- One layer of the ring that closes the magnetic circuit round a motor's twelve wound teeth. The stack is 116 mm long.
- All sizes are from the motor's axis.
- Teeth: every 30°, 11 mm wide. From radius 55.525 to 56.725 each end narrows to 8.6. The warmed ring slides over them lengthwise and must grip when cold.
- Coil insulators at both ends of the teeth reach 55.2 along each tooth's centreline, 10 mm to either side of it.
- The coils in their paper liners reach 54 along the same line, 14.4 mm to either side of it. The ring slides over them too.
- Housing: bore 125 ± 0.02, shrunk on. At rated heat it outgrows the ring by 0.11 and must still grip.
- Flux: 0.82 mWb each way round the ring, alternating at 156 Hz.
- Load: 79.7 Nm, about 120 N sideways on each tooth end.
- 696,000 a year, 232 per motor.

Nearly 700,000 identical rings a year call for a progressive die. Electrical steel 0.5 mm thick keeps eddy currents low at 156 Hz, and strip with bonding varnish lets the stack be baked into one ring.

The outside is 125.18 mm, held between 125.14 and 125.25. Against the largest bore that leaves 0.12 mm of interference cold and 0.01 mm at rated heat.

Twelve wedge-shaped notches match the tooth ends but sit 0.025 mm further in, so the cooled ring presses on every tooth. Their slanted sides take the 120 N.

Behind a notch the iron is 5.9 mm deep, which gives 0.82 mWb / (5.9 x 116 mm) = 1.2 T. Between the teeth the inner corners are rounded to 25 mm. This adds iron where no coil lies and still clears the insulators.

The part in FreeCAD (millimetres):

```python
"""Yoke lamination. The ring that closes the slots over the coils."""

import math
import FreeCAD as App
import Part
from FreeCAD import Vector

HOUSING_BORE_D = 125
LAMINATION_T = 0.5
STATOR_SHRINK = 0.18
TEETH = 12
TOOTH_W = 11
TOOTH_ROOT = 55.5
SLOT_CORNER = 0.3
HALF_PITCH = 180 / TEETH
TOOTH_KEY = 1.2
YOKE_BLEND = 25


def polar(radius, angle):
    return radius * math.cos(math.radians(angle)), radius * math.sin(math.radians(angle))


def swung(point, angle):
    """The point (x, y, ...) turned about the origin."""
    c, s = polar(1, angle)
    return (point[0] * c - point[1] * s, point[0] * s + point[1] * c, *point[2:])


def slope(length, angle):
    return length * math.tan(math.radians(angle))


def outline(points):
    """A face through corners (x, y, radius)."""
    corners = [Vector(x, y, 0) for x, y, radius in points]
    arcs = []
    for i, corner in enumerate(corners):
        radius = points[i][2]
        back = (corners[i - 1] - corner).normalize()
        ahead = (corners[(i + 1) % len(corners)] - corner).normalize()
        half = back.getAngle(ahead) / 2
        bisector = (back + ahead).normalize()
        reach = radius / math.tan(half)
        middle = corner + bisector * (radius / math.sin(half) - radius)
        arcs.append((corner + back * reach, middle, corner + ahead * reach))
    edges = []
    for i, arc in enumerate(arcs):
        edges.append(Part.LineSegment(arcs[i - 1][2], arc[0]).toShape())
        edges.append(Part.Arc(*arc).toShape())
    return Part.Face(Part.Wire(edges))


TOOTH_ANGLES = [k * 360 / TEETH for k in range(TEETH)]


def tooth_key():
    """The wedge-shaped end of the tooth along x, and its notch in the yoke."""
    root, half = TOOTH_ROOT, TOOTH_W / 2
    return [(root, -half, SLOT_CORNER), (root + TOOTH_KEY, TOOTH_KEY - half, SLOT_CORNER), (root + TOOTH_KEY, half - TOOTH_KEY, SLOT_CORNER), (root, half, SLOT_CORNER)]


def yoke_corners():
    return [swung(p, a) for a in TOOTH_ANGLES for p in (*tooth_key(), (TOOTH_ROOT, slope(TOOTH_ROOT, HALF_PITCH), YOKE_BLEND))]


lamination = Part.makeCylinder((HOUSING_BORE_D + STATOR_SHRINK) / 2, LAMINATION_T)
lamination = lamination.cut(outline(yoke_corners()).extrude(Vector(0, 0, LAMINATION_T)))

result = lamination
Part.show(result)
```
